At each start a robot shows its nozzle to a small optical sensor, to prove that its axes are still at zero. This piece holds that sensor on the front of a steel column.

Take the datum midway between two M6 threads in the column's face, which lie 40 mm to either side. Left and right are meant looking out from the column. The sensor has an M20 thread and points to the right. Its seat is 75 mm right of the datum, 59 mm out from the face and 2 mm down. Its cable comes in from the left through an M20 gland, seated 75 mm left, 45 mm out and 12 mm down. On that left side we also want two spare M4 threads, 18 mm out, one 21 mm up and one 15 mm down.

The sensor weighs 70 g. Smoke and dust fall from above, and fitters have hex keys. Thirty a year.

A bracket would hold 70 g, but the cable and the nuts need shelter from falling dust. I fold a small box from 1.5 mm DC01 sheet, closed on top and open below, and powder coat it. It is 150 mm wide, 90 mm deep and 70 mm high, so its end walls stand exactly where sensor and gland seat. Both get 20.5 mm holes.

The back wall has two 6.6 mm holes for the column's screws. Opposite each, the front wall has an 8 mm hole, through which a hex key reaches the screw straight on.

The sheet is too thin for a useful M4 thread, so the left wall has two 5.4 mm holes for press-in nuts. The top gets no hole: nothing has to pass through it, and a hole there would let dust fall on the cable, which the box should shelter. The corners stay unwelded, since the load is tiny and the bottom is open anyway.

The part in CadQuery (millimetres):

```python
"""Shelf, drawn upside down: z = 0 is the outside of its top, z points down, x to the column and y to the left.

Holes in its walls are given in the product's frame: x points into the column, y to the right and z up, and the datum between the column's two threads is at (-200, 65, 1027).
"""

import math
import cadquery as cq

EDGE_BREAK = 0.3
COLUMN_X = 200
SHEET = 1.5
CLINCH_HOLE = 5.4
SCREW_CLEAR = 6.6
LENGTH, WIDTH, HEIGHT = 90, 150, 70
INNER, OUTER = SHEET, 2 * SHEET  # radii of the bends

# The flat part of the base
BASE_X, BASE_Y = LENGTH - 2 * OUTER, WIDTH - 2 * OUTER


def tray_wall(length):
    """A bend and its leg, along y, with the edges of its rim and its ends broken."""
    c = math.sqrt(0.5)
    return (
        cq.Workplane("XZ", origin=(0, length / 2, 0))
        .moveTo(0, 0)
        .threePointArc((OUTER * c, OUTER - OUTER * c), (OUTER, OUTER))
        .lineTo(OUTER, HEIGHT)
        .lineTo(INNER, HEIGHT)
        .lineTo(INNER, OUTER)
        .threePointArc((INNER * c, OUTER - INNER * c), (0, SHEET))
        .close()
        .extrude(length)
        .edges("(|Y and >Z) or ((>Y or <Y) and (not (|X or <X)))")
        .chamfer(EDGE_BREAK)
    )


def within(x, y, z):
    """A point that is given in the product's frame, in that of the shelf."""
    return x + COLUMN_X + 45, 65 - y, 1062 - z


def drilled(at, inward, d):
    """A hole through one wall, from its outside; inward is a direction in the shelf's frame."""
    plane = cq.Plane(origin=within(*at), normal=inward)
    return cq.Workplane(plane).circle(d / 2).extrude(SHEET)


result = cq.Workplane("XY").box(BASE_X, BASE_Y, SHEET, centered=(True, True, False))

for angle, length, place in [
    (0, BASE_Y, (BASE_X / 2, 0, 0)),
    (90, BASE_X, (0, BASE_Y / 2, 0)),
    (180, BASE_Y, (-BASE_X / 2, 0, 0)),
    (-90, BASE_X, (0, -BASE_Y / 2, 0)),
]:
    wall = tray_wall(length).rotate((0, 0, 0), (0, 0, 1), angle).translate(place)
    result = result.union(wall)

# Screws to the column, and the holes opposite them for the key
for y in (25, 105):
    result = result.cut(drilled((-COLUMN_X, y, 1027), (-1, 0, 0), SCREW_CLEAR))
    result = result.cut(drilled((-COLUMN_X - 90, y, 1027), (1, 0, 0), 8))

# Sensor and gland
result = result.cut(drilled((-COLUMN_X - 59, 140, 1025), (0, 1, 0), 20.5))
result = result.cut(drilled((-COLUMN_X - 45, -10, 1015), (0, -1, 0), 20.5))

# Blanks
for z in (1048, 1012):
    result = result.cut(drilled((-COLUMN_X - 18, -10, z), (0, -1, 0), CLINCH_HOLE))
```
